The fixed core of a 13.5 mm brushless motor, which turns at up to 50,000 rpm, joins stator and bearings to an aircraft's frame plate. Measured up from the plate, two 4 x 2 mm ball bearings sit at 0 to 2 mm and 4 to 6 mm; a stator with a 4.8 mm bore is bonded on with its underside at 2.9 mm; a 0.4 mm thick terminal board, reaching from 2.6 to 7.6 mm off the axis toward the arm, must stay below the coils, which start at 2.15 mm. Three M1.4 screws come up through the plate on a 6.6 mm circle, reaching 1.8 mm above it, one of them directly away from the arm. The shaft pulls up with 1 N through the lower bearing, the torque is 5 mN m, and crashes add side knocks; 12,000 a year.

Both bearings must share one axis at 50,000 rpm, so foot, tube and seats belong in one piece. I turn it from 7075-T6, boring both seats in one chucking, the far one with a back-boring tool, then mill the foot.

The seats are 3.99 mm, a light press. Between them a web with a 3.3 mm bore forms a shoulder for each bearing, and the upward pull seats the lower one against it. The tube is 4.76 mm outside, which leaves 0.02 mm a side for the stator's adhesive and a wall of 0.385 mm. A 5.1 mm collar stops the stator at 2.9 mm.

The foot is 1.6 mm thick, so an M1.4 x 0.3 thread gets about five turns. It is cut back to three screw lobes and a tongue. The terminal board is glued on the tongue with its top at 2.0 mm, 0.15 mm under the lowest coil.

CAD program (build123d, mm):

```python
"""Motor base."""

import math
from build123d import *

MOTOR_PCD = 6.6
MOTOR_SCREW_D = 1.4
PRESS = 0.01
BEARING_D = 4
BEARING_W = 2
BEARING_SEAT = BEARING_D - PRESS
FLANGE_T, FLANGE_HUB_R, LOBE_R, TONGUE_L, TONGUE_W = 1.6, 2.9, 1.4, 4.8, 2
TUBE_D, TUBE_TOP, COLLAR_D, WEB_BORE, LEAD_IN = 4.76, 6.0, 5.1, 3.3, 0.1  # the tube carries the bell's spokes clear of the coils
STATOR_Z = 2.9
LOW = (Align.CENTER, Align.CENTER, Align.MIN)


def polar(r, angle):
    return r * math.cos(math.radians(angle)), r * math.sin(math.radians(angle))


def turned(corners, angle):
    c, s = polar(1, angle)
    return [(x * c - y * s, x * s + y * c, *rest) for x, y, *rest in corners]


def rounded(corners):
    """The face inside corners (x, y, radius)."""
    edges, ends = [], []
    for before, (x, y, *r), after in zip([corners[-1], *corners], corners, [*corners[1:], corners[0]]):
        at = Vector(x, y)
        a, b = (Vector(*before[:2]) - at).normalized(), (Vector(*after[:2]) - at).normalized()
        half, r = math.radians(a.get_angle(b)) / 2, r[0] if r else 0
        ends.append((at + a * (r / math.tan(half)), at + b * (r / math.tan(half))))
        if r:
            edges.append(Edge.make_three_point_arc(ends[-1][0], at + (a + b).normalized() * (r / math.sin(half) - r), ends[-1][1]))
    edges += [Edge.make_line(p[1], q[0]) for p, q in zip(ends, [*ends[1:], ends[0]]) if (p[1] - q[0]).length > 1e-6]
    face = Face(Wire(edges))
    return face if face.normal_at().Z > 0 else -face


def spun(profile):
    """Revolves corners (r, z, radius) about Z."""
    with BuildPart(mode=Mode.PRIVATE) as part:
        with BuildSketch(Plane.XZ) as section:
            add(rounded(profile))
        revolve(section.sketch, axis=Axis.Z)
    return part.part


def base_flange():
    """Three screw lobes, and a tongue toward the arm for the terminal board."""
    lobe = [(MOTOR_PCD / 2 + LOBE_R, y, 1.25) for y in (-1.3, 1.3)]
    tongue = [(2.6, -TONGUE_W / 2, 0.8), (TONGUE_L, -TONGUE_W / 2, 0.5), (TONGUE_L, TONGUE_W / 2, 0.5), (2.6, TONGUE_W / 2, 0.8)]
    waist = [(FLANGE_HUB_R, 0, 3)]
    return lobe + turned(waist, 60) + turned(lobe, 120) + turned(tongue, 180) + turned(lobe, 240) + turned(waist, 300)


seat, web, tube, c = BEARING_SEAT / 2, WEB_BORE / 2, TUBE_D / 2, LEAD_IN
with BuildPart() as part:
    extrude(rounded(base_flange()), FLANGE_T)
    add(spun([(0, FLANGE_T), (COLLAR_D / 2, FLANGE_T), (COLLAR_D / 2, STATOR_Z), (tube, STATOR_Z), (tube, TUBE_TOP - c), (tube - c, TUBE_TOP), (0, TUBE_TOP)]))
    add(spun([(0, 0), (seat + c, 0), (seat, c), (seat, BEARING_W), (web, BEARING_W), (web, TUBE_TOP - BEARING_W), (seat, TUBE_TOP - BEARING_W),
              (seat, TUBE_TOP - c), (seat + c, TUBE_TOP), (0, TUBE_TOP)]), mode=Mode.SUBTRACT)
    with PolarLocations(MOTOR_PCD / 2, 3):
        Cylinder(MOTOR_SCREW_D / 2, FLANGE_T, align=LOW, mode=Mode.SUBTRACT)

result = part.part
```
